This part carries a palletizing robot on its steel plinth, held by M20 anchors. Datum: waist axis at the plinth's top; x forward, z up.

- Waist reducer: its fixed face, ø240 with twelve M12 threads on a 196 circle, sits at z = 150. Its turning case, ø345, ends at z = 187; the ø284 nose ends at z = 162.
- Turntable: runs at z = 222 out to ø416, and above z = 240 beyond.
- A ø70 cable tube is pressed in on the axis.
- Stop post at x = -356, y = -56: ø36 socket, 56 deep, mouth at z = 230. 43 above the mouth it takes 13 kN when the waist drive stalls against it, and 85 kN in a crash at full speed.
- Zero pointer at x = -372, y = 42, on z = 230.
- Rear cover: a 4 mm plate on x = -440, with eight M6 screws and a 4 mm foam gasket.
- Grease outlet: in the reducer's fixed face, at radius 102 and 75° from x toward y. The old grease must get out through this part.

Tilt reaches 7,600 N m, torque 4,500 N m. Ten lines enter at the rear through a closed IP54 space, then need 1.3 m of loose length below the reducer. Water must drain. We build 300 a year.

The part is a hollow pedestal with a box behind it, and it must be stiff under tilt. At 300 a year a cored sand casting in ductile iron gives both rooms in one piece; a weldment would need many plates and stress relief.

The deck carries the tilt. It is 22 mm thick under the reducer, thins toward 13 at the cone and blends in with a 16 mm fillet. I estimate 60 MPa there, still to be tested. Twelve screws from below hold the reducer in a recess 8 deep.

The cone widens downward, so the harness can lie in one loop inside it. A cast bulkhead with an 84 mm hole for a cable seal shuts the rear box off. Four holes drain the moat round the reducer, and grooves under the foot let the water out.

The post's socket hangs from the box roof in a thick boss. In a crash the boss bends to 160 MPa at the roof, but the socket's lip, with 11.5 mm of wall, bears 85,000 / (36 × 55) × (1 + 6 × 70.5 / 55) = 370 MPa. Common ductile iron yields at 250 to 320, so the lip can dent, and the socket must be gauged after such a crash. That the boss keeps the post must be tested at 85 kN before a robot runs at full speed. The foot is 35 thick and spreads to two front toes, where four of the eight anchors sit. Apart from the holes, only the seats, the neck's rim, the lugs' tops, the foot and the rear face are machined. The rear face is cast with 3 mm of stock, and the gasket's step, 2.7 deep, is milled from the solid behind it. Cast to size, neither would clean up, and the casting's error would come out of the gasket's 1.3 mm of squeeze.

CAD program (FreeCAD, mm):

```python
"""Base."""

import math
import FreeCAD as App
import Part
from FreeCAD import Vector

DRAFT = 1.5
STOCK = 3  # on machined faces
FOOT_HALF, FOOT_THICK = 290, 35
NECK_R, NECK_TOP, CONE_R, CONE_TOP = 208, 220, 280, 168
BASE_WALL = 10
DECK_UNDER, DECK_TOP, DECK_PAD_R = 129, 150, 136
DECK_RIM, DECK_FILLET = 13, 16  # the deck carries the arm's tilt: it thins from its pad to this at the cone, and blends into it
BOX_BACK, BOX_HALF, BOX_TOP = -440, 160, 197
POST_AT = (-356, -56)
POINTER_AT = (-372, 42)
LUG_TOP = 230
OPENING, GASKET_WIDE, GASKET_SEAT = (-126, 126, 34, 166), 10, 2.7  # behind the rear cover
BULKHEAD, INSERT_AT, INSERT_D = -300, (-75, 66), 84  # the wall that shuts the connector box off from the pedestal, and the cables' way through it
POST_SPIGOT = (36, 55)
WAIST_MASTER_ANGLE = 120  # of the two reamed holes that set the waist's zero
PITCH = {3: 0.5, 4: 0.7, 5: 0.8, 6: 1, 8: 1.25, 10: 1.5, 12: 1.75, 16: 2}
CORE = {3: 2.5, 4: 3.3, 5: 4.2, 6: 5, 8: 6.8, 10: 8.5, 12: 10.2, 16: 14}
CLEAR = {3: 3.4, 4: 4.5, 5: 5.5, 6: 6.6, 8: 9, 10: 11, 12: 13.5, 16: 17.5, 20: 22}
COUNTERBORE = {4: 8, 5: 10, 6: 11, 8: 15, 10: 18, 12: 20}
UP = (0, 0, 1)
DOWN = (0, 0, -1)
BACK = (-1, 0, 0)
ORIGIN, AXIS_X, AXIS_Z = Vector(0, 0, 0), Vector(1, 0, 0), Vector(0, 0, 1)
XY = App.Placement()
XZ = App.Placement(ORIGIN, App.Rotation(AXIS_X, 90))  # drawn in x and z, normal -y
YZ = App.Placement(ORIGIN, App.Rotation(Vector(1, 1, 1), 120))  # drawn in y and z, normal +x

WAIST_CARRIER_D = 240  # size 200 C
WAIST_CARRIER_DOWEL = (98, 15)  # radius and angle, in the carrier's face
DOWEL_D, DOWEL_LONG = 8, 24


def polar(r, angle, centre=(0, 0)):
    return (centre[0] + r * math.cos(math.radians(angle)), centre[1] + r * math.sin(math.radians(angle)))


def arrow(angle):
    return Vector(math.cos(angle), math.sin(angle), 0)


def outline(*corners):
    """A polygon as turns (centre, radius, from, to), anticlockwise; a corner (x, y, r) is rounded. A negative radius is a hollow."""
    points, turns = [Vector(c[0], c[1], 0) for c in corners], []
    if sum(a.cross(b).z for a, b in zip(points, points[1:] + points[:1])) < 0:
        corners, points = corners[::-1], points[::-1]
    for k, (p, c) in enumerate(zip(points, corners)):
        a, b = p - points[k - 1], points[(k + 1) % len(points)] - p
        start = math.atan2(a.y, a.x) - math.pi / 2
        turn = math.atan2(a.cross(b).z, a.dot(b))
        r = math.copysign(c[2], turn) if len(c) > 2 else 0
        turns.append((p - arrow(start + turn / 2) * (r / math.cos(turn / 2)), r, start, start + turn))
    return turns


def joined(turns, z=0, inset=0):
    """The wire of the turns and the straight lines between them, at a height, drawn in by an inset."""
    arcs = []
    for centre, r, start, end in turns:
        arcs.append([centre + arrow(a) * (r - inset) + Vector(0, 0, z) for a in (start, (start + end) / 2, end)])
    edges = []
    for (a, m, b), following in zip(arcs, arcs[1:] + arcs[:1]):
        if (a - b).Length > 1e-5:
            edges.append(Part.Arc(a, m, b).toShape())
        if (b - following[0]).Length > 1e-5:
            edges.append(Part.makeLine(b, following[0]))
    return Part.Wire(edges)


def oblong(a, b, r):
    a, b = Vector(a[0], a[1], 0), Vector(b[0], b[1], 0)
    side = math.atan2(b.y - a.y, b.x - a.x) - math.pi / 2
    return [(b, r, side, side + math.pi), (a, r, side + math.pi, side + 2 * math.pi)]


def square(x0, x1, y0, y1, r=0):
    return outline((x0, y0, r), (x1, y0, r), (x1, y1, r), (x0, y1, r))


def prism(turns, start, end, on=XY, draft=0, edge=0):
    """An outline drawn from start to end along the plane's normal, with draft; the far edge is rounded."""
    if draft:
        inset = abs(end - start) * math.tan(math.radians(draft))
        solid = Part.makeLoft([joined(turns, start), joined(turns, end, inset)], True, True)
    else:
        solid = Part.Face(joined(turns, start)).extrude(Vector(0, 0, end - start))
    if edge:
        rim = [e for e in solid.Edges if all(abs(v.Z - end) < 1e-4 for v in e.Vertexes)]
        solid = solid.makeFillet(edge, rim)
    return solid.transformed(on.toMatrix())


def slab(turns, low, parting, high, edge=0):
    """A cast plate, drafted both ways from its parting."""
    return prism(turns, parting, low, XY, DRAFT, edge).fuse(prism(turns, parting, high, XY, DRAFT, edge))


def turned(*corners):
    """The profile (r, z) turned about the z axis."""
    profile = joined(outline(*corners))
    profile.rotate(ORIGIN, AXIS_X, 90)
    return Part.Face(profile).revolve(ORIGIN, AXIS_Z, 360)


def middle(edge):
    return edge.valueAt((edge.FirstParameter + edge.LastParameter) / 2)


def blended(base, boss, r, above=-math.inf):
    """The two as one casting, with a fillet along their seam, or along its part above a height."""
    whole = base.fuse(boss).removeSplitter()
    old = Part.Compound(base.Edges + boss.Edges)
    seam = [e for e in whole.Edges if middle(e).z > above and Part.Vertex(middle(e)).distToShape(old)[0] > 1e-3]
    return whole.makeFillet(r, seam)


def seat(face, *steps, at=(0, 0), lead=0.5):
    """What a stepped bore takes out: steps (d, z) from the face inward, the first with a lead-in."""
    way = math.copysign(1, steps[0][1] - face)
    corners, z = [(0, face - way), (steps[0][0] / 2 + lead, face - way), (steps[0][0] / 2 + lead, face)], face + way * lead
    for d, floor in steps:
        corners += [(d / 2, z), (d / 2, floor)]
        z = floor
    return turned(*corners, (0, z)).translated(Vector(at[0], at[1], 0))


class Holes:
    """Like holes in one face. d is the drill or the reamer, or the thread where tapped is its depth."""

    def __init__(self, spots, out, d, depth, tapped=0, counterbore=(), reamed=False, fine=0):
        self.spots, self.out, self.d, self.depth = spots, out, d, depth
        self.tapped, self.counterbore, self.reamed, self.fine = tapped, counterbore, reamed, fine

    @property
    def core(self):
        """The drill."""
        if self.reamed:
            return round(self.d - (0.2 if self.d < 13 else 0.5), 1)
        return self.d - self.fine if self.fine else CORE[self.d] if self.tapped else self.d

    def places(self):
        """Where the screws bear."""
        return [App.Placement(Vector(*p), App.Rotation(AXIS_Z, Vector(*self.out))) for p in self.spots]


def tapped(spots, out, m, thread):
    return Holes(spots, out, m, thread + math.ceil(3 * PITCH[m]), thread)


def clearance(spots, out, m, wall, sunk=0):
    return Holes(spots, out, CLEAR[m], wall + 1, counterbore=(COUNTERBORE[m], sunk) if sunk else ())


def reamed(spots, out, d, depth):
    return Holes(spots, out, d, depth, reamed=True)


def dowelled(spots, out):
    """Half the seat of a dowel, which slips in and lies captive between the two pieces."""
    return reamed(spots, out, DOWEL_D, DOWEL_LONG / 2 + 1)


def mastering(spot, out, depth=12):
    """One of the two reamed holes that a gauge brings in line to set an axis' zero."""
    return reamed([spot], out, 8, depth)


def drill(part, *patterns):
    """Sinks the holes into the part."""
    tools = []
    for h in patterns:
        r = h.core / 2
        step = h.tapped or h.depth * h.reamed
        wall = [(h.d / 2, -step), (r, -step)] * bool(step) + [(r, -h.depth)] * (step < h.depth)
        if h.counterbore:
            mouth = [(h.counterbore[0] / 2, 0.5), (h.counterbore[0] / 2, -h.counterbore[1]), (h.d / 2, -h.counterbore[1])]
        else:
            mouth = [(h.d / 2, 0.5)]
        tool = turned((0, 0.5), *mouth, *wall, (0, -h.depth - 0.6 * r))
        tools += [tool.transformed(place.toMatrix()) for place in h.places()]
    return part.cut(tools)


def circle(d, count, z, start=0, centre=(0, 0)):
    return [(*polar(d / 2, start + 360 * k / count, centre), z) for k in range(count)]


def mirrored(spots):
    """Spots of a reducer that hangs upside down."""
    return [(x, -y, z) for x, y, z in spots]


WAIST_CARRIER_CIRCLE = 196
WAIST_DRAIN_ANGLE, WAIST_DRAIN_Z, WAIST_DRAIN_R = 75, 134, 240  # the old grease leaves under the reducer, through a rib
WEEP_ANGLES, WEEP_WIDE, WEEP_DEEP = (0, 90), 12, 4  # grooves under the foot that drain the pedestal
TUBE_D = 70
PANEL_SPOTS = [(y, z) for y in (-144, 0, 144) for z in (18, 182)] + [(-144, 100), (144, 100)]
ANCHOR_HOLES = Holes([(x, s * y, FOOT_THICK + 1) for x, y in ((222, 268), (290, 205), (-248, 215), (-195, 252)) for s in (1, -1)], UP, CLEAR[20], FOOT_THICK + 6, counterbore=(40, 3.5))
FLOOR_DOWELS = reamed([(255, 238, FOOT_THICK), (-250, -255, FOOT_THICK)], UP, 12, FOOT_THICK + 6)
MOAT_HOLES = Holes(circle(340, 4, DECK_TOP, 45), UP, 9, DECK_TOP - DECK_UNDER + 3)  # drains
DECK_HOLES = clearance(circle(WAIST_CARRIER_CIRCLE, 12, DECK_UNDER - 1), DOWN, 12, DECK_TOP - DECK_UNDER + STOCK + 1, 2)
PANEL_HOLES = tapped([(BOX_BACK, y, z) for y, z in PANEL_SPOTS], BACK, 6, 14)
POST_HOLE = tapped([(*POST_AT, LUG_TOP - POST_SPIGOT[1] - 1)], UP, 8, 17)
POINTER_HOLES = tapped([(POINTER_AT[0] + x, POINTER_AT[1], LUG_TOP) for x in (16, 34)], UP, 5, 12)
EARTH_HOLE = tapped([(BULKHEAD - BASE_WALL, 30, 130)], BACK, 6, 13)
DECK_DOWEL = dowelled(mirrored([(*polar(*WAIST_CARRIER_DOWEL), DECK_TOP)]), UP)
NECK_MASTER = mastering((*polar(NECK_R + 3, WAIST_MASTER_ANGLE), NECK_TOP - 10), (*polar(1, WAIST_MASTER_ANGLE), 0), BASE_WALL + 6)
WAIST_DRAIN = [Holes([(*polar(WAIST_DRAIN_R, WAIST_DRAIN_ANGLE), WAIST_DRAIN_Z)], (*polar(1, WAIST_DRAIN_ANGLE), 0), 16, WAIST_DRAIN_R - 98, 14, fine=1.5),
               Holes([(*polar(102, WAIST_DRAIN_ANGLE), DECK_TOP)], UP, 8, DECK_TOP - WAIST_DRAIN_Z)]


def round_opening(margin):
    y0, y1, z0, z1 = OPENING
    return square(y0 - margin, y1 + margin, z0 - margin, z1 + margin, 8 + margin)


def box_room():
    """The inside of the connector box, with its opening and the way through its bulkhead."""
    room = slab(square(BOX_BACK + 22, BULKHEAD, BASE_WALL - BOX_HALF, BOX_HALF - BASE_WALL, 12), BASE_WALL, BOX_TOP / 2, BOX_TOP - BASE_WALL, 8)
    room = room.cut(prism(oblong(POST_AT, (BULKHEAD, POST_AT[1]), 30), BOX_TOP, POST_HOLE.spots[0][2] - POST_HOLE.depth - 5, draft=DRAFT, edge=6))  # the stop post's socket
    x, y, z = EARTH_HOLE.spots[0]
    long = BULKHEAD + 2 - x
    room = room.cut(Part.makeCone(16, 16 - long * math.tan(math.radians(5)), long, Vector(BULKHEAD + 2, y, z), Vector(*BACK)))
    room = room.fuse(prism(round_opening(0), BOX_BACK - 10, BOX_BACK + 40, YZ))
    room = room.fuse(Part.makeCylinder(INSERT_D / 2, 3 * BASE_WALL + 5, Vector(BULKHEAD - 5, *INSERT_AT), AXIS_X))
    return room.removeSplitter()


def pedestal_room():
    """The hollow under the deck, in which the harness lies slack."""
    room = prism(square(BULKHEAD + BASE_WALL - 2, -100, BASE_WALL - BOX_HALF - 2, BOX_HALF - BASE_WALL + 2, 12), -10, BOX_TOP - BASE_WALL, draft=DRAFT, edge=8)
    room = room.cut(Part.makeCylinder(NECK_R + 3, BOX_TOP + 10 - DECK_UNDER, Vector(0, 0, DECK_UNDER)))
    room = room.fuse(turned((0, -10), (CONE_R - 10, -10), (CONE_R - 11, FOOT_THICK - 2, 10), (223, DECK_TOP - DECK_RIM, DECK_FILLET), (DECK_PAD_R + 4, DECK_UNDER - 1, 100), (0, DECK_UNDER - 1)))
    rib = prism(square(86, CONE_R, -14, 14, 8), DECK_TOP, WAIST_DRAIN_Z - 15, draft=DRAFT, edge=6)
    room = room.cut(rib.rotated(ORIGIN, AXIS_Z, WAIST_DRAIN_ANGLE))
    room = room.fuse(Part.makeCylinder(TUBE_D / 2 - STOCK, DECK_TOP + 25 - DECK_UNDER, Vector(0, 0, DECK_UNDER - 5)))
    return room.removeSplitter()


def base_skin():
    toe = [(150, FOOT_HALF, 20), (168, 320, 20), (288, 320, 40), (335, 265, 40), (335, 168, 20), (FOOT_HALF, 140, 20)]
    foot = prism(outline((-FOOT_HALF, FOOT_HALF, 25), *toe, *[(x, -y, r) for x, y, r in toe[::-1]], (-FOOT_HALF, -FOOT_HALF, 25)), -STOCK, FOOT_THICK, draft=DRAFT, edge=5)
    cone = turned((0, FOOT_THICK - 5), (CONE_R + 2, FOOT_THICK - 5), (218, CONE_TOP, 60), (NECK_R, NECK_TOP + STOCK), (0, NECK_TOP + STOCK))
    box = prism(square(BOX_BACK - 30, -110, -BOX_HALF - 3, BOX_HALF + 3, 16), -STOCK, BOX_TOP, draft=DRAFT, edge=7)
    box = blended(box, prism(square(POST_AT[0] - 32, POST_AT[0] + 32, POST_AT[1] - 32, POST_AT[1] + 32, 6), BOX_TOP - 2, LUG_TOP + STOCK, draft=4), 6)
    x, y = POINTER_AT
    box = blended(box, prism(outline((x - 55, BOX_TOP - 2), (x + 50, BOX_TOP - 2), (x + 46, LUG_TOP + STOCK), (x - 38, LUG_TOP + STOCK, 20)), -y - 20, -y + 20, XZ), 6)
    skin = blended(foot, blended(cone, box, 20, FOOT_THICK), 6, 0)
    skin = skin.fuse(prism(outline((-345, -140), (-325, -171, 6), (-205, -171, 6), (-150, -140)), 135, BOX_TOP - 1, edge=4))  # pad for the warning label
    boss = prism(square(200, WAIST_DRAIN_R + 1, -18, 18, 5), WAIST_DRAIN_Z - 38, WAIST_DRAIN_Z + 17, draft=DRAFT, edge=3)
    skin = skin.fuse(boss.rotated(ORIGIN, AXIS_Z, WAIST_DRAIN_ANGLE)).removeSplitter()
    skin = skin.cut(turned((0, NECK_TOP + 10), (NECK_R - 10, NECK_TOP + 10), (NECK_R - 12, DECK_TOP, 8), (DECK_PAD_R + 1, DECK_TOP, 8), (DECK_PAD_R, DECK_TOP + 8), (116, DECK_TOP + 8), (115, DECK_TOP + STOCK), (0, DECK_TOP + STOCK)))
    return skin.cut(Part.makeBox(40 - STOCK, 400, 310, Vector(BOX_BACK - 40, -200, -10)))


def base_casting():
    return base_skin().cut(box_room()).cut(pedestal_room())


base = base_casting()
base = base.cut(Part.makeBox(900, 800, 10, Vector(-500, -400, -10)))
base = base.cut(Part.makeCylinder(NECK_R + 5, 10, Vector(0, 0, NECK_TOP)))
base = base.cut(Part.makeBox(-300 - BOX_BACK, 240, 10, Vector(BOX_BACK, -120, LUG_TOP)))
# the rear face, and the gasket's step, milled from the solid
base = base.cut(Part.makeBox(10, 400, 310, Vector(BOX_BACK - 10, -200, -10)))
base = base.cut(prism(round_opening(GASKET_WIDE), BOX_BACK - 1, BOX_BACK + GASKET_SEAT, YZ))
base = base.cut(seat(DECK_TOP + 8, (WAIST_CARRIER_D + 0.05, DECK_TOP), (TUBE_D, DECK_UNDER - 5)))
base = base.cut(seat(LUG_TOP, (POST_SPIGOT[0], POST_HOLE.spots[0][2]), at=POST_AT))
for a in WEEP_ANGLES:
    weep = Part.makeBox(FOOT_HALF + 30 - CONE_R, WEEP_WIDE, WEEP_DEEP + 1, Vector(CONE_R - 20, -WEEP_WIDE / 2, -1))
    base = base.cut(weep.rotated(ORIGIN, AXIS_Z, a))
base = drill(base, ANCHOR_HOLES, FLOOR_DOWELS, MOAT_HOLES, DECK_HOLES, DECK_DOWEL, PANEL_HOLES, POST_HOLE, POINTER_HOLES, EARTH_HOLE, NECK_MASTER, *WAIST_DRAIN)

result = base.removeSplitter()
Part.show(result)
```
